We need the soft end of a robot finger: it grips objects and passes their pressure to a flat touch sensor beneath.

Take the last joint's axis as datum, heights measured from the finger's middle plane toward the palm.
- The metal core's face is 5.5 mm high up to 9.5 mm from the axis, and slopes down to 2.5 mm at 12.1 mm. It stays flat to 22 mm, then slopes away toward the nail at about 27° to square across the finger. These are the sharp corners; they are rounded, with 2 mm at both ends of the first slope and 3 mm at the far end of the flat.
- The sensor lies flush in the flat part, from 13.4 to 20.3 mm out and 8.6 mm wide. Its 0.8 mm lead runs back toward the joint in a slot in the core, 1.6 mm wide and 3.1 mm off the middle, whose floor is 2 mm high.
- The core is 15.7 mm wide and the finger 17 mm thick; the surfaces should run on smoothly.
- The joint bends 80° toward the palm. The cover before it ends in a 45° face, which starts 5.9 mm before the axis at a height of 5.5 mm and slopes away from the joint.

The pad presses with 9 N about 18 mm out. It may reach 30 mm from the axis. Use is indoors and dry, and 800 are needed a year.

Pressure has to spread over the sensor and the surface must give around an object, so the pad is thick where it senses: on the middle line, 5.8 mm at the sensor's near end and about 4.4 mm at its far end. It is silicone, pressed in a mould that opens across the finger, and bonded to the core.

The underside follows the core's face, including its step, which also locates the pad along the finger. It bridges the slot for the sensor's lead. Just before the sensor the lead stands 0.3 mm proud of the flat, and the soft pad, over 5 mm thick there, gives over it. The pad carries on round the end to 27 mm from the axis, so the fingertip is soft from the front as well as from the palm side.

Toward the joint it starts 5.9 mm out and rises at 45°. With the cover's own 45° face opposite, the two stay apart at the full 80° bend. The outer surface starts at the finger's own section and tapers to a rounded tip.

The model, in CadQuery:

```python
"""Tip pad."""

import math
import cadquery as cq

TIP_L = 27
EAR_R = 5.5
LUG_END = 9.5
SENSOR_Z = (13, 20.5)
PAD_SEAT = 2.5
FINGER_W, FINGER_T, FINGER_FORM = (16.6, 16.1, 15.7), 8.5, (4.5, 0.16)  # widths at the three joints; half thickness
TIP_TAPER = [  # share of the length, of the width, of the back and of the palm side; share of the fullness over an ellipse
    (-0.25, 1, 1, 1, 1), (0, 1, 1, 1, 1), (0.3, 0.99, 0.99, 1, 0.95), (0.48, 0.96, 0.94, 0.98, 0.7), (0.64, 0.91, 0.87, 0.91, 0.45), (0.8, 0.8, 0.74, 0.76, 0.25),
    (0.9, 0.65, 0.58, 0.6, 0.12), (0.965, 0.42, 0.37, 0.38, 0.05), (0.992, 0.21, 0.19, 0.19, 0), (1, 0.07, 0.06, 0.06, 0)]
FAR = 60


def section(z, x0, x1, back, palm, n, crown, count=20):
    """The outline at height z, widest at y = 0."""
    edges = []
    for high, bow in ((palm, 0), (back, crown)):
        fine = []
        for k in range(401):
            t = math.copysign(abs(math.cos(k * math.pi / 400)) ** (2 / n), 200 - k) if k != 200 else 0
            rise = math.sin(k * math.pi / 400) ** (2 / n) * (1 - bow * t * t) if 0 < k < 400 else 0
            fine.append(cq.Vector((x0 + x1) / 2 + t * (x1 - x0) / 2, high * rise, z))
        run = [0]
        for a, b in zip(fine, fine[1:]):
            run.append(run[-1] + (b - a).Length)
        points, i = [fine[0]], 0
        for k in range(1, count):
            s = run[-1] * k / count
            while run[i + 1] <= s:
                i += 1
            points.append(fine[i] + (fine[i + 1] - fine[i]) * ((s - run[i]) / (run[i + 1] - run[i])))
        points.append(fine[-1])
        ways = [cq.Vector(0, math.copysign(run[-1] / count, way * high), 0) for way in (1, -1)]
        edges.append(cq.Edge.makeSpline(points, tangents=ways, parameters=list(range(count + 1)), scale=False))
    return cq.Wire.assembleEdges(edges)


def even(rows, count):
    """Rows at even steps, on curves that pass through the given ones and never overshoot them."""
    steps = [math.hypot(b[0] - a[0], max(abs(v - u) for u, v in zip(a[1:5], b[1:5]))) for a, b in zip(rows, rows[1:])]
    rates = [[(v - u) / h for u, v in zip(a, b)] for a, b, h in zip(rows, rows[1:], steps)]
    slopes = [rates[0], *([2 * p * q / (p + q) if p * q > 0 else 0 for p, q in zip(a, b)] for a, b in zip(rates, rates[1:])), rates[-1]]
    out = []
    for i in range(count):
        s, k = i * sum(steps) / (count - 1), 0
        while k < len(steps) - 1 and s > steps[k]:
            s, k = s - steps[k], k + 1
        t, h = s / steps[k], steps[k]
        out.append([(1 + 2 * t) * (1 - t) ** 2 * a + t * (1 - t) ** 2 * h * p + t * t * (3 - 2 * t) * b + t * t * (t - 1) * h * q for a, b, p, q in zip(rows[k], rows[k + 1], slopes[k], slopes[k + 1])])
    return out


def skin(rows, sections):
    """A smooth solid along z through the rows."""
    return cq.Solid.makeLoft([section(*row) for row in even(rows, sections)])


def tip_skin(length, width, thick, form):
    return skin([(z * length, -w * width / 2, w * width / 2, -b * thick, p * thick, 2 + f * (form[0] - 2), f * form[1]) for z, w, b, p, f in TIP_TAPER], 22)


def pad_seat(length, seat):
    """The line between a tip and its pad, from the palm side to the nail."""
    return [(EAR_R, LUG_END), (seat, SENSOR_Z[0] - 0.9), (seat, length - 3.7 - seat / 2), (-12, length + 2.3)]


def pad_side(length, seat, ear):
    start = ear + 0.4
    line = pad_seat(length, seat)
    (y0, z0), (y1, z1), (y2, z2) = line[:3]
    return (
        cq.Workplane("YZ", origin=(-12, 0, 0))
        .polyline([(EAR_R + 5, start + 5), (EAR_R, start), *line, (-12, FAR), (EAR_R + 5, FAR)])
        .close()
        .extrude(24)
        .edges("|X")
        .edges(cq.selectors.BoxSelector((-13, y1 - 0.5, z0 - 0.5), (13, y0 + 0.5, z1 + 0.5)))
        .fillet(2)
        .edges("|X")
        .edges(cq.selectors.NearestToPointSelector((0, y2, z2)))
        .fillet(3)
    )


pad = cq.Workplane(obj=tip_skin(TIP_L, FINGER_W[2], FINGER_T, FINGER_FORM))
pad = pad.intersect(pad_side(TIP_L, PAD_SEAT, EAR_R))

result = pad
```
